A fixed guard tube around a measuring rod needs a rigid holder that also carries an overload stop above the spring. Measured from the rod's axis and the frame face it stands on: the tube's 5.98 mm foot is clamped by an M2.5 screw from the front at 23.5 mm height; the spring, 10 mm wide with its top at 16.5 mm, passes beneath and rises 0.9 mm; an M3 stop screw acts 6 mm behind the axis. Two M3 screws come up through the frame, 9.5 mm each side and 5 mm behind the axis, entering 7.8 mm. The cover's roof rests at 27.3 mm, its front wall is 8.8 mm ahead with a 1.2 mm inside bend radius, and its inside is 29.6 mm wide. A key reaches the spring from one side at 9.5 mm height. The tube may be knocked with 50 N at 79.5 mm height; 200 a year.

The holder has to straddle a moving spring and still take a 50 N knock, so it is a solid arch milled from 6061-T6, 26 mm wide and 18 mm long.

The opening is 12 mm wide and 19.5 mm high. It clears the spring by 1 mm a side and by 3 mm above, against 0.9 mm of travel. The remaining 7.8 mm of roof gives the tube a long seat, reamed to 6 H7 with a 6.6 mm mouth to lead it in. The same depth gives the stop screw ample thread.

The M2.5 thread runs from the front into the bore through 5 mm of metal, twice its diameter. Each leg is 7 mm thick and tapped 9 mm deep, beyond the screws' 7.8 mm. A 3.4 mm hole through one leg passes the key, 1.8 mm clear of the leg's thread. The top front edge has a 1.2 mm chamfer to stay out of the cover's bend.

CAD program (OpenSCAD, mm):

```openscad
// Stop bracket.

$fn = 96;
eps = 0.01;

HEIGHT = 34;
SHEET = 1.2;
ROOF = HEIGHT - SHEET;
ROD_Y = 10;
SCREW_X = 9.5;
FRONT_SCREW_Z = 29;
KEY_Z = 15;
M3 = 3;
M25 = 2.5;
M2 = 2;
PITCH = [[M2, 0.4], [M25, 0.45], [M3, 0.5], [5, 0.8]];
M3_CLEAR = 3.4;
FRAME_END = 2;
STEP_Z = 5.5;
STOP_OFFSET = 6;
BLOCK_W = 26;
BRACKET_L = 18;
ARCH_W = 12;
ARCH_Z = 25;
FOLD_CHAMFER = 1.2;
BRACKET_H = ROOF - STEP_Z;
BRACKET_FRONT = FRAME_END - ROD_Y;
BRACKET_BACK = BRACKET_FRONT + BRACKET_L;
ARCH_H = ARCH_Z - STEP_Z;
LEG_Y = 5;
LEG_TAP_DEPTH = 9;
LEG_DRILL_DEPTH = 10.5;
GUARD_BORE = 6;
GUARD_MOUTH = 6.6;

// A drilled hole with its 118 degree point, from z = 0 down.
module drilled(d, depth) {
    rotate_extrude()
        polygon([[0, eps], [d / 2, eps], [d / 2, -depth], [0, -depth - d / 2 / tan(59)]]);
}

// A blind coarse thread, from z = 0 down.
module tapped(d, depth, drill_depth) {
    drilled(d - lookup(d, PITCH), drill_depth);
    translate([0, 0, -depth])
        cylinder(d = d, h = depth + eps);
}

// The block's side profile, with the chamfer at the fold, across its width.
module block() {
    rotate([90, 0, 90])
        linear_extrude(BLOCK_W, center = true)
            polygon([
                [BRACKET_FRONT, 0],
                [BRACKET_BACK, 0],
                [BRACKET_BACK, BRACKET_H],
                [BRACKET_FRONT + FOLD_CHAMFER, BRACKET_H],
                [BRACKET_FRONT, BRACKET_H - FOLD_CHAMFER]
            ]);
}

// The guard's bore through the roof, with its 90 degree countersink.
module guard_hole() {
    rotate_extrude()
        polygon([
            [0, ARCH_H - eps],
            [GUARD_BORE / 2, ARCH_H - eps],
            [GUARD_BORE / 2, BRACKET_H - (GUARD_MOUTH - GUARD_BORE) / 2],
            [GUARD_MOUTH / 2 + eps, BRACKET_H + eps],
            [0, BRACKET_H + eps]
        ]);
}

difference() {
    block();
    translate([-ARCH_W / 2, BRACKET_FRONT - eps, -eps])
        cube([ARCH_W, BRACKET_L + 2 * eps, ARCH_H + eps]);
    guard_hole();
    translate([0, STOP_OFFSET, ARCH_H - eps])
        cylinder(d = M3, h = BRACKET_H - ARCH_H + 2 * eps);
    for (x = [-SCREW_X, SCREW_X])
        translate([x, LEG_Y, 0])
            rotate([180, 0, 0])
                tapped(M3, LEG_TAP_DEPTH, LEG_DRILL_DEPTH);
    // The front screw's thread runs through into the guard's bore; the tool screw's key passes through one leg
    translate([0, 0, FRONT_SCREW_Z - STEP_Z])
        rotate([90, 0, 0])
            cylinder(d = M25, h = -BRACKET_FRONT + eps);
    translate([0, 0, KEY_Z - STEP_Z])
        rotate([0, 90, 0])
            cylinder(d = M3_CLEAR, h = BLOCK_W / 2 + eps);
}
```
